Please design the driving shaft of a gear reducer. It takes 49.7 N m at 1750 rpm, in either direction, from a coupling or pulley and drives the first gear. A belt may pull 1 kN sideways, 21 mm from the outer end.

All places are measured from that outer end:
- 0 to 70 mm: free for a 1 in hub with a 1/4 in square key, 40 mm long, starting at 1 mm.
- 77 mm: lip of a seal for 25.4 mm.
- 99.95 and 190.25 mm: inner back faces of two taper roller cones, facing each other. Bore 26.988 mm, width 14.7 mm, corner radius 3.5 mm.
- 153 to 175 mm: the mating gear. 76 teeth, normal module 1.75, right-hand helix 13.54°, 20° pressure angle, centre distance 90 mm.
- 207 mm: end cap.

Tooth forces are 2.3 kN tangential, 0.86 kN radial and 0.55 kN axial. The shaft goes in through a 50.3 mm bore from the outer end's side. It runs in splashed oil. We build 1,000 a year.

Centre distance and mating gear leave a pitch diameter of 43.2 mm, so 24 left-hand teeth. Their roots are at 38.8 mm. A separate pinion keyed to a 27 mm shaft would keep under 3 mm over the keyway, so I cut the teeth on the shaft. The 46.7 mm tips pass the 50.3 mm bore. The teeth are 26 mm long, 2 mm past the gear at each side.

The body is 38 mm: under the roots, so the hob runs out freely, and well over the 34 mm where the cone's corner radius ends. Journals are ground to 27.02 mm for a press fit. A 2 mm taper leads from the 25.4 mm seal land to the front journal.

At that step the belt pull gives 1 kN × 60.5 mm = 60.5 N m, or 38 MPa. With torsion it is about 46 MPa, and about the same at the front cone's shoulder.

31CrMoV9 bar is turned between centres, milled, hobbed and nitrided, which hardens the teeth without a quench. The keyseat runs out through the end.

CAD program (FreeCAD, mm):

```python
"""Input shaft, along z. The outer end is at z = -143, so a place measured from that end is z + 143.
z = 0 is midway between the housing's two faces."""

import math
import FreeCAD as App
import Part
from FreeCAD import Vector

FRONT, REAR = -1, 1
FAST_CENTRES = 90
FACE_Y = 61
DRILL_POINT = 140
BEARING_BORE, BEARING_WIDTH, BEARING_FIT = 26.988, 14.224, 0.032  # L44649/L44610
SEALED = FRONT
THICK, MEDIUM, THIN, END_PLAY = 0.3, 0.15, 0.05, 0.05
CAP_Y = FACE_Y + (THICK + MEDIUM + THIN)
RING_W = 5
RING_RECESS = 1
SEAL_CAP_Y = FACE_Y + THICK
RING_Y = SEAL_CAP_Y + RING_RECESS


def cup_y(side):
    return RING_Y - RING_W if side == SEALED else CAP_Y


def shoulder(side):
    """Where along the shaft a cone is backed."""
    return side * (cup_y(side) - END_PLAY / 2 - BEARING_WIDTH)


FAST_MODULE = 1.75
FAST_TEETH = (24, 76)
FAST_HELIX = math.acos(FAST_MODULE * sum(FAST_TEETH) / 2 / FAST_CENTRES)
PINION_TEETH, PINION_HELIX = FAST_TEETH[0], -FAST_HELIX
PINION_START, PINION_END = 8, 34
PRESSURE_ANGLE, BACKLASH = 20, 0.1  # taken off each gear's teeth
PITCH_D = FAST_MODULE * PINION_TEETH / math.cos(PINION_HELIX)
TIP_D = PITCH_D + 2 * FAST_MODULE
LEAD = math.pi * PITCH_D / math.tan(PINION_HELIX)

KEY_WIDTH, KEY_HEIGHT, KEY_LENGTH, KEY_FLOOR, KEY_Y = 6.35, 6.35, 40, 9.12, -122  # ANSI B17.1, 1 in shaft
INPUT_D, INPUT_END = 25.4, -143
INPUT_BODY = 38  # backs the cones beyond their large radius, and stays under the pinion's roots
END_CHAMFER = 1.5
CHAMFER = 0.5
SHOULDER_R = 0.8
CENTRE_D, CENTRE_PILOT, CENTRE_DEPTH = 9.5, 5, 10
STEPS = [  # diameter, end
    (INPUT_D, -CAP_Y),
    (BEARING_BORE + BEARING_FIT, shoulder(FRONT)),
    (INPUT_BODY, PINION_START),
    (TIP_D, PINION_END),
    (INPUT_BODY, shoulder(REAR)),
    (BEARING_BORE + BEARING_FIT, CAP_Y)]

ORIGIN, Z = Vector(0, 0, 0), Vector(0, 0, 1)


def drill_tip(d):
    return d / 2 / math.tan(math.radians(DRILL_POINT / 2))


def drilled(d, depth):
    """A blind hole down from z = 0, with the drill's point."""
    tip = drill_tip(d)
    hole = Part.makeCylinder(d / 2, depth, Vector(0, 0, -depth))
    return hole.fuse(Part.makeCone(0, d / 2, tip, Vector(0, 0, -depth - tip)))


def outline(points, fillets, chamfers):
    """Edges from the first point to the last; fillets and chamfers hold sizes by the point's index."""
    edges, last = [], points[0]
    for i in range(1, len(points) - 1):
        point = points[i]
        back = (points[i - 1] - point).normalize()
        on = (points[i + 1] - point).normalize()
        if i in fillets:
            r, half = fillets[i], back.getAngle(on) / 2
            first = point + back * (r / math.tan(half))
            middle = point + (back + on).normalize() * (r / math.sin(half) - r)
            end = point + on * (r / math.tan(half))
            edges += [Part.makeLine(last, first), Part.Arc(first, middle, end).toShape()]
        elif i in chamfers:
            first, end = point + back * chamfers[i], point + on * chamfers[i]
            edges += [Part.makeLine(last, first), Part.makeLine(first, end)]
        else:
            end = point
            edges.append(Part.makeLine(last, end))
        last = end
    edges.append(Part.makeLine(last, points[-1]))
    return edges


def tooth_gap():
    """One involute gap along the helix; at mid-face it points to +y."""
    pitch = PITCH_D / 2
    pressure = math.atan(math.tan(math.radians(PRESSURE_ANGLE)) / math.cos(PINION_HELIX))
    base, root, top = pitch * math.cos(pressure), pitch - 1.25 * FAST_MODULE, pitch + 1.2 * FAST_MODULE

    def flank(r, side):
        roll = math.acos(min(base / r, 1))
        half = math.pi / 2 / PINION_TEETH + BACKLASH / 2 / pitch - math.tan(pressure) + pressure + math.tan(roll) - roll
        return Vector(-side * r * math.sin(half), r * math.cos(half), 0)

    foot = max(base, root + 0.5 * FAST_MODULE)
    floor = [Vector(flank(root, side).x, root, 0) for side in (-1, 1)]
    length = PINION_END - PINION_START + 2
    twist = 360 * length / LEAD
    flanks = []
    for side in (-1, 1):
        curve = Part.BSplineCurve()
        curve.interpolate([flank(foot + (top - foot) * (k / 5) ** 1.5, side) for k in range(6)])
        flanks.append(curve.toShape())
    r = 0.8 * floor[0].x
    bottom = outline([flank(foot, 1), floor[1], floor[0], flank(foot, -1)], {1: r, 2: r}, {})
    section = Part.Wire([flanks[0], Part.makeLine(flank(top, -1), flank(top, 1)), flanks[1]] + bottom)
    helix = Part.makeHelix(abs(LEAD), length, pitch, 0, LEAD < 0)
    gap = Part.Wire(helix).makePipeShell([section], True, True)
    return gap.rotated(ORIGIN, Z, -twist / 2).translated(Vector(0, 0, PINION_START - 1))


def shaft_section():
    """Half of the shaft's section, in the XZ plane."""
    points, start = [(0, INPUT_END)], INPUT_END  # (radius, place)
    for d, end in STEPS:
        points += [(d / 2, start), (d / 2, end)]
        start = end
    fillets, chamfers = {}, {1: END_CHAMFER, len(points) - 1: END_CHAMFER}
    for k in range(2, len(points) - 1, 2):
        small, large = sorted((k, k + 1), key=lambda i: points[i])
        rise = points[large][0] - points[small][0]
        if rise > SHOULDER_R + CHAMFER:
            fillets[small] = SHOULDER_R
            chamfers[large] = CHAMFER
        else:  # a low step is a lead-in for a seal or cone
            points[large] = (points[large][0], points[large][1] + 2 * (large - small))
    points += [(0, start), points[0]]
    return Part.Face(Part.Wire(outline([Vector(r, 0, z) for r, z in points], fillets, chamfers)))


def keyseat():
    """A square key's seat runs out through the shaft's end."""
    r = KEY_WIDTH / 2
    low, high = INPUT_END - r, KEY_Y + KEY_LENGTH / 2 + 1
    a, b = Vector(KEY_FLOOR, -r, low), Vector(KEY_FLOOR, -r, high)
    c, d = Vector(KEY_FLOOR, r, high), Vector(KEY_FLOOR, r, low)
    section = Part.Wire([
        Part.makeLine(a, b),
        Part.Arc(b, Vector(KEY_FLOOR, 0, high + r), c).toShape(),
        Part.makeLine(c, d),
        Part.makeLine(d, a)])
    return Part.Face(section).extrude(Vector(KEY_HEIGHT, 0, 0))


body = shaft_section().revolve(ORIGIN, Z, 360)

gap = tooth_gap()
first = 180 + 180 / PINION_TEETH  # a tooth faces its gear
body = body.cut([gap.rotated(ORIGIN, Z, first + 360 * i / PINION_TEETH) for i in range(PINION_TEETH)])

body = body.cut(keyseat())

pilot = drilled(CENTRE_PILOT, CENTRE_DEPTH)
centre_h = CENTRE_D * math.cos(math.radians(30))
centre = Part.makeCone(0, CENTRE_D / 2, centre_h, Vector(0, 0, -centre_h))
for place in (App.Placement(Vector(0, 0, INPUT_END), App.Rotation(Vector(1, 0, 0), 180)),
              App.Placement(Vector(0, 0, STEPS[-1][1]), App.Rotation())):  # 60 degree centres
    body = body.cut(centre.transformed(place.toMatrix()))
    body = body.cut(pilot.transformed(place.toMatrix()))

result = body.removeSplitter()
Part.show(result)
```
